A welding robot's arm turns on a bought reducer, and this part holds that reducer over a floor plate; all positions are from the turning axis and the plate's top. The reducer's Ø135 output faces down at 152 mm, with M14 threads on a Ø92 circle at 0°, ±36° and opposite, and a Ø8 pin hole 52 mm to the left; the plate has M16 threads on a 300 mm square and Ø10 pins at (150, −120) and (−150, 120); the turning deck passes at 190 mm over a 341 mm lip seal; a 216 x 129 mm connector plate closes the rear at 229 mm, centred 80 mm up, with six M5 screws at 0 and ±99 mm across, 57 mm above and below its middle; and two M8 crush buffers stand back to back 200 mm behind the axis, 168 mm up, their faces 41 mm either side of centre. Cables in a Ø32 guard circle inside at 131 mm radius, loads reach 3.2 kN m of tilt and 21 kN on a buffer, spatter and dust surround it, and 300 are needed a year. Two M6 screws, 40 mm apart along the radius, clamp the guard to the base's floor at 168°, another M6 earths the base, and an 8 mm tube greases the reducer through an M10 fitting on the axis.

The base must be a stiff stand and a closed cable room at once. Cast iron with sand cores gives both in one piece, and 300 a year pays for a pattern but not for a permanent mould.

A drum of 360 mm diameter with 9 mm walls surrounds a central pedestal of 76 mm radius. The cable guard, 115 to 147 mm from the axis, runs between them. The reducer's threads face down, so its six screws come up through a pocket under the pedestal's 26 mm top. A 3 mm deep Ø135 recess centres the reducer, and a diamond pin, with play along the radius, clocks it.

The feet are 22 mm thick, and 20 mm under their screws. One floor pin enters a reamed hole and the other a slot that points at it, so an error in their spacing doesn't jam the base.

At the rear, a box opens to the connector plate. A cast lug above it is milled to 22 mm and threaded through, so both 30 mm buffers share one hole.

The model, in build123d:

```python
"""Base."""

import math
from functools import cache
from typing import NamedTuple
from build123d import *

DRAFT = 1.5  # degrees, on castings
STOCK = 3  # on cast faces that are machined
LEAD = 0.5  # lead-in chamfer of bores and spigots
PLAY = 0.02  # goes on the width of the slot for a floor pin
POINT = 140  # drill point, degrees
PITCH = {3: 0.5, 4: 0.7, 5: 0.8, 6: 1, 8: 1.25, 10: 1.5, 12: 1.75, 14: 2, 16: 2}
CLEAR = {3: 3.4, 4: 4.5, 5: 5.5, 6: 6.6, 8: 9, 10: 11, 12: 13.5, 14: 15.5, 16: 18}
SUB = Mode.SUBTRACT


def polar(radius, degrees):
    return radius * math.cos(math.radians(degrees)), radius * math.sin(math.radians(degrees))


def circle_of(d, count, start=0.0):
    """Places on a bolt circle."""
    return [polar(d / 2, start + 360 * k / count) for k in range(count)]


def grid(us, vs):
    return [(u, v) for u in us for v in vs]


def oblong(u0, u1, v0, v1, r=0):
    return [(u0, v0, r), (u1, v0, r), (u1, v1, r), (u0, v1, r)]


def stadium(u0, u1, r):
    """A slot between two centres on the u axis."""
    return oblong(u0 - r, u1 + r, -r, r, r)


def level(z, way=1, x=0, y=0):
    """A plane that looks up (1) or down (-1)."""
    return Plane((x, y, z), (1, 0, 0), (0, 0, way))


def side(y, way, x=0, z=0):
    """A plane that looks along y, with u along x."""
    return Plane((x, y, z), (1, 0, 0), (0, way, 0))


def front(x, way=1, y=0, z=0):
    """A plane that looks along x, with v along z."""
    return Plane((x, y, z), (0, way, 0), (way, 0, 0))


def outline(points, plane=Plane.XY):
    """A face within corners (u, v), or (u, v, radius) where they are rounded."""
    corners, ends, edges = [Vector(*p[:2]) for p in points], [], []
    for k, p in enumerate(points):
        at, r = corners[k], p[2] if len(p) > 2 else 0
        a, b = (corners[k - 1] - at).normalized(), (corners[(k + 1) % len(points)] - at).normalized()
        half = math.radians(a.get_angle(b)) / 2
        ends.append((at + a * (r / math.tan(half)), at + (a + b).normalized() * (r / math.sin(half) - r), at + b * (r / math.tan(half))) if r else (at, None, at))
    for (start, middle, end), following in zip(ends, ends[1:] + ends[:1]):
        if middle is not None:
            edges.append(Edge.make_three_point_arc(start, middle, end))
        if (following[0] - end).length > 1e-6:
            edges.append(Edge.make_line(end, following[0]))
    face = Face(Wire(edges))
    return plane.location * (face if face.normal_at().Z > 0 else -face)


def disc(d, plane=Plane.XY, at=(0, 0)):
    return plane.location * Pos(*at) * Face(Wire.make_circle(d / 2))


def spin(profile, plane=Plane.XY, mode=Mode.ADD):
    """Revolves corners (radius, height) about the plane's normal."""
    return revolve(outline(profile, Plane(plane.origin, plane.x_dir, -plane.y_dir)), Axis(plane.origin, plane.z_dir), mode=mode)


def pad(sketch, plane, start, end, mode=Mode.ADD):
    """Extrudes corners, or a circle of that diameter, between two heights over the plane."""
    at = plane.offset(start)
    return extrude(outline(sketch, at) if isinstance(sketch, list) else disc(sketch, at), end - start, plane.z_dir, mode=mode)


def drafted(sketch, plane, *heights, mode=Mode.ADD, draft=DRAFT):
    """Extrudes from the plane to each height, narrowing by the draft."""
    for height in heights:
        face = outline(sketch, plane) if isinstance(sketch, list) else disc(sketch, plane)
        extrude(face if height > 0 else -face, abs(height), taper=draft, mode=mode)


class Flat(NamedTuple):
    """A face: all that stands over it, within the sketch and outside the island's diameter, is cut away."""
    plane: Plane
    sketch: list | float
    height: float
    island: float = 0


class Bore(NamedTuple):
    """Steps (diameter, depth); fits: the diameters that are H7, with a lead-in at each mouth."""
    plane: Plane
    steps: list
    fits: tuple = ()


class Groove(NamedTuple):
    """A face groove for an O-ring, or for the foot of the lip seal."""
    plane: Plane
    bore: float
    cord: float

    width = property(lambda self: self.cord * 1.4)
    depth = property(lambda self: self.cord * 0.8)


class Holes(NamedTuple):
    """Equal holes: "clear", "tap" or "ream"; seat: (diameter, height) of a spot face or counterbore whose floor is the plane."""
    plane: Plane
    at: list
    d: float
    depth: float
    kind: str = "clear"
    through: bool = False
    seat: tuple = ()
    pitch: float = 0

    @property
    def drill(self):
        return self.d - 0.15 if self.kind == "ream" else round(self.d - self.pitch, 2)

    @property
    def drill_depth(self):
        return self.depth if self.through else self.depth + (0.6 if self.kind == "ream" else 3 * self.pitch)

    def places(self, lift=0.0):
        return [self.plane.location * Pos(u, v, lift) for u, v in self.at]


def clearance(plane, at, m, depth, seat=()):
    return Holes(plane, at, CLEAR[m], depth, "clear", True, seat)


def tapped(plane, at, m, depth, through=False, seat=(), pitch=0):
    return Holes(plane, at, m, depth, "tap", through, seat, pitch or PITCH[m])


ZERO_GAUGE = 6  # each axis has a notch in both of its links; at its zero, a stepped gauge of this thickness enters both


def zero_notch(origin, along, out, start, end, depth, r=2.5):
    """A slot in the face that looks toward out, between two distances from the origin."""
    return Flat(Plane(origin, along, out).offset(-depth), oblong(start, end, -ZERO_GAUGE / 2, ZERO_GAUGE / 2, r), depth)


def machine(*features):
    """Cuts features into the part that is being built."""
    for f in features:
        if isinstance(f, Flat):
            face = outline(f.sketch, f.plane) if isinstance(f.sketch, list) else disc(f.sketch, f.plane)
            extrude(face.cut(disc(f.island, f.plane)).faces() if f.island else face, f.height, f.plane.z_dir, mode=SUB)
        elif isinstance(f, Groove):
            spin(oblong(f.bore / 2, f.bore / 2 + f.width, -f.depth, 0), f.plane, SUB)
        elif isinstance(f, Bore):
            profile, top = [(0, 0)], 0
            for d, depth in f.steps:
                profile += [(d / 2 + LEAD, -top), (d / 2, -top - LEAD)] if d in f.fits else [(d / 2, -top)]
                profile, top = profile + [(d / 2, -depth)], depth
            spin(profile + [(0, -top)], f.plane, SUB)
        else:
            profile = [(0, f.seat[1]), (f.seat[0] / 2, f.seat[1]), (f.seat[0] / 2, 0)] if f.seat else [(0, 0)]
            profile += [(f.d / 2, 0), (f.d / 2, -f.depth if f.kind == "tap" else -f.drill_depth)]
            if f.kind == "tap" and not f.through:
                profile += [(f.drill / 2, -f.depth), (f.drill / 2, -f.drill_depth)]
            profile += [(0, -f.drill_depth - (0 if f.through else f.drill / 2 / math.tan(math.radians(POINT / 2))))]
            hole = spin(profile, mode=Mode.PRIVATE)
            add([place * hole for place in f.places()], mode=SUB)


class Cycloid(NamedTuple):
    """Heights run from the face that the case's flange seats on, toward the output."""
    name: str
    flange_d: int
    flange: int
    spigot_d: int
    spigot: int
    circle: int
    screw: int
    output_d: int
    output: int
    output_circle: int
    output_screw: int
    output_depth: int
    grams: int
    ratio: int  # turns of the motor, which is fast to the case, for one of the carrier

    bolts = property(lambda self: circle_of(self.circle, 16, 11.25))
    output_bolts = property(lambda self: [polar(self.output_circle / 2, a + b) for a in (0, 180) for b in (-36, 0, 36)])
    dowel = property(lambda self: [(0, self.output_circle / 2 + 6)])


MAIN_REDUCER = Cycloid("two-stage cycloidal reducer RV-40E 1:121", 190, 22, 160, 30, 175, 8, 135, 46, 92, 14, 27, 9500, 121)
OUTPUT_PILOT = 3  # depth of the recess that takes its output
OUTPUT_SEAL = (30, 2.5)  # O-ring round the output's bore, inside its bolts
DOWEL = 8
PLUG = 10  # thread of the grease plugs


class Buffer(NamedTuple):
    """A crush buffer: aluminium honeycomb between a steel disc with a stud and a polyurethane pad. It gives way at an even 21 MPa over 70% of the honeycomb's height.
    One is screwed into each flank of a cast lug. It bears a drive's peak torque unharmed, and is renewed after a crash."""
    d: int
    height: int
    screw: int
    stud: int

    core = property(lambda self: self.height - BUFFER_DISC - BUFFER_PAD)
    kilonewtons = property(lambda self: 0.021 * math.pi / 4 * self.d ** 2)
    stroke = property(lambda self: 0.7 * self.core)


BUFFER_DISC, BUFFER_PAD = 2, 2
BUFFER = Buffer(36, 30, 8, 10)
DRUM_R, DRUM_TOP, DRUM_WALL, DRUM_FLOOR = 180, 188, 9, 14
FOOT_HALF, FOOT_R, FOOT_THICK = 172, 24, 20
ANCHOR_PITCH, JACK_PITCH = 300, 260
BOX_REAR, BOX_HALF, BOX_BOTTOM, BOX_TOP, BOX_DRAFT = -229, 110, 14, 146, 1.1
BOX_MIDDLE = (BOX_BOTTOM + BOX_TOP) / 2
J1_SEAT = 198
J1_OUTPUT = J1_SEAT - MAIN_REDUCER.output
PEDESTAL_R, PEDESTAL_PLATE = 76, 26
J1_BUFFER_R, J1_BUFFER_Z = 200, 168
J1_LUG_HALF, J1_LUG_R, J1_LUG_FOOT, J1_LUG_TOP = 11, 220, 149, 186
HARNESS_R = 131
FLOOR_CLAMP = 168
CLAMP_SCREWS = grid((-20, 20), (0,))
GREASE_Z = 72
BASE_REAR = front(BOX_REAR, -1, z=BOX_MIDDLE)
BASE_SOLE = Flat(level(0, -1), oblong(-190, 190, -190, 190), STOCK)
BASE_RIM = Flat(level(DRUM_TOP), 2 * DRUM_R + 6, STOCK, island=2 * (DRUM_R - DRUM_WALL) - 14)
BASE_GROOVE = Groove(BASE_RIM.plane, 341, 2.5)
BASE_PEDESTAL = Flat(level(J1_OUTPUT + OUTPUT_PILOT), 2 * PEDESTAL_R + 8, STOCK)
BASE_PILOT = Bore(BASE_PEDESTAL.plane, [(MAIN_REDUCER.output_d, OUTPUT_PILOT)], (MAIN_REDUCER.output_d,))
BASE_SEAL = Groove(level(J1_OUTPUT), *OUTPUT_SEAL)
BASE_BOLTS = clearance(level(J1_OUTPUT - PEDESTAL_PLATE, -1), MAIN_REDUCER.output_bolts, 14, PEDESTAL_PLATE)
BASE_CEILING = Flat(BASE_BOLTS.plane, 118, STOCK)
BASE_DOWEL = Holes(level(J1_OUTPUT), MAIN_REDUCER.dowel, DOWEL, 10, "ream")
BASE_PLUG = tapped(level(J1_OUTPUT), [(0, 0)], PLUG, PEDESTAL_PLATE, True)
BASE_ANCHORS = clearance(level(FOOT_THICK), grid(*[(-ANCHOR_PITCH / 2, ANCHOR_PITCH / 2)] * 2), 16, FOOT_THICK, (34, STOCK))
BASE_JACKS = tapped(level(0, -1), grid((-JACK_PITCH / 2, JACK_PITCH / 2), (-ANCHOR_PITCH / 2, ANCHOR_PITCH / 2)), 10, FOOT_THICK + 2, True)
BASE_LUG_TOP = Flat(level(J1_LUG_TOP), oblong(-J1_LUG_R - 12, 3 - DRUM_R, -24, 24, 8), STOCK)
BASE_LUG_FLANKS = [Flat(level(J1_LUG_FOOT, y=way * (J1_LUG_HALF + 5)), stadium(-J1_LUG_R - 8, -DRUM_R - 2, 5), J1_LUG_TOP - J1_LUG_FOOT) for way in (1, -1)]
BASE_BUFFERS = tapped(side(J1_LUG_HALF, 1, -J1_BUFFER_R, J1_BUFFER_Z), [(0, 0)], BUFFER.screw, 2 * J1_LUG_HALF, True)
BASE_ZERO = zero_notch((0, 0, J1_LUG_TOP), (-1, 0, 0), (0, 0, 1), DRUM_R - 2, DRUM_R + 14, 5)
PIN_AT, PIN_SLIDE = Vector(ANCHOR_PITCH / 2, -120), 1.5
BASE_PIN = Holes(level(0, -1), [(PIN_AT.X, -PIN_AT.Y)], 10, 12, "ream")
BASE_PIN_SLOT = Flat(Plane(-PIN_AT, PIN_AT, (0, 0, -1)).offset(-BASE_PIN.depth), stadium(-PIN_SLIDE, PIN_SLIDE, (BASE_PIN.d + PLAY) / 2), BASE_PIN.depth)
BASE_CLAMP = tapped(Plane((*polar(HARNESS_R, FLOOR_CLAMP), DRUM_FLOOR), (*polar(1, FLOOR_CLAMP), 0), (0, 0, 1)), CLAMP_SCREWS, 6, DRUM_FLOOR, True)
BASE_GREASE = Holes(front(-PEDESTAL_R - 2, -1, z=GREASE_Z), [(0, 0)], 12, 12, through=True)
BASE_EARTH = tapped(level(DRUM_FLOOR - 2), [(-138, -70)], 6, DRUM_FLOOR - 2, True, (14, 4))
BASE_BACK = Flat(BASE_REAR, oblong(-BOX_HALF - 6, BOX_HALF + 6, -72, 72), STOCK + 3)
BASE_BACK_SCREWS = tapped(BASE_REAR, grid((-99, 0, 99), (-57, 57)), 5, 11)


@cache
def base_outside():
    with BuildPart() as body:
        drafted(oblong(-FOOT_HALF, FOOT_HALF, -FOOT_HALF, FOOT_HALF, FOOT_R), level(FOOT_THICK), 2, -FOOT_THICK - STOCK)
        spin([(0, -STOCK), (DRUM_R - 0.6, -STOCK), (DRUM_R, FOOT_THICK), (DRUM_R - 3.2, DRUM_TOP + STOCK), (0, DRUM_TOP + STOCK)])
        with BuildPart() as box:
            drafted(oblong(BOX_REAR - STOCK - 2, -110, -BOX_HALF - 2, BOX_HALF + 2), level(FOOT_THICK), BOX_TOP - FOOT_THICK, BOX_BOTTOM - FOOT_THICK, draft=BOX_DRAFT)
            fillet(box.edges().filter_by(Axis.X).group_by(Axis.Z)[-1], 12)
        drafted(oblong(-J1_LUG_R, DRUM_WALL - DRUM_R, -J1_LUG_HALF - 4, J1_LUG_HALF + 4, 4), level(BOX_TOP - 6), J1_LUG_TOP + STOCK - BOX_TOP + 6)
    return body.part


@cache
def base_rooms():
    """The drum's room with the box's, and the pocket under the pedestal, each with its core print."""
    r, top, ceiling = DRUM_R - DRUM_WALL, J1_OUTPUT + OUTPUT_PILOT + STOCK, J1_OUTPUT - PEDESTAL_PLATE - STOCK
    with BuildPart() as drum:
        spin([(0, top), (PEDESTAL_R, top, 3), (PEDESTAL_R + 3, DRUM_FLOOR, 8), (r, DRUM_FLOOR, 8), (r - 4, DRUM_TOP + 40), (0, DRUM_TOP + 40)])
        pad(oblong(-94, 94, -50, 51, 12), BASE_REAR, -118, STOCK + 5)
        drafted(oblong(BOX_REAR - 45, BOX_REAR - STOCK + 2, -98, 98), level(FOOT_THICK), 116, -4)
        add(base_outside().cut(pad(oblong(-94, 94, -50, 51, 12), BASE_REAR, -20, 20, Mode.PRIVATE)).intersect(pad(oblong(-120, 120, -80, 80), BASE_REAR, 0, 20, Mode.PRIVATE)), mode=SUB)
    with BuildPart() as pocket:
        spin([(0, -35), (67, -35), (69, FOOT_THICK), (66, ceiling, 6), (0, ceiling)])
    return [drum.part, pocket.part]


@cache
def make_base():
    with BuildPart() as base:
        add(base_outside())
        add(base_rooms(), mode=SUB)
        machine(BASE_SOLE, BASE_RIM, BASE_GROOVE, BASE_PEDESTAL, BASE_PILOT, BASE_SEAL, BASE_CEILING, BASE_BOLTS, BASE_DOWEL, BASE_PLUG)
        machine(BASE_ANCHORS, BASE_JACKS, BASE_PIN, BASE_PIN_SLOT, BASE_EARTH, BASE_CLAMP, BASE_GREASE, BASE_BACK, BASE_BACK_SCREWS)
        machine(BASE_LUG_TOP, *BASE_LUG_FLANKS, BASE_BUFFERS, BASE_ZERO)
    return base.part


result = make_base()
```
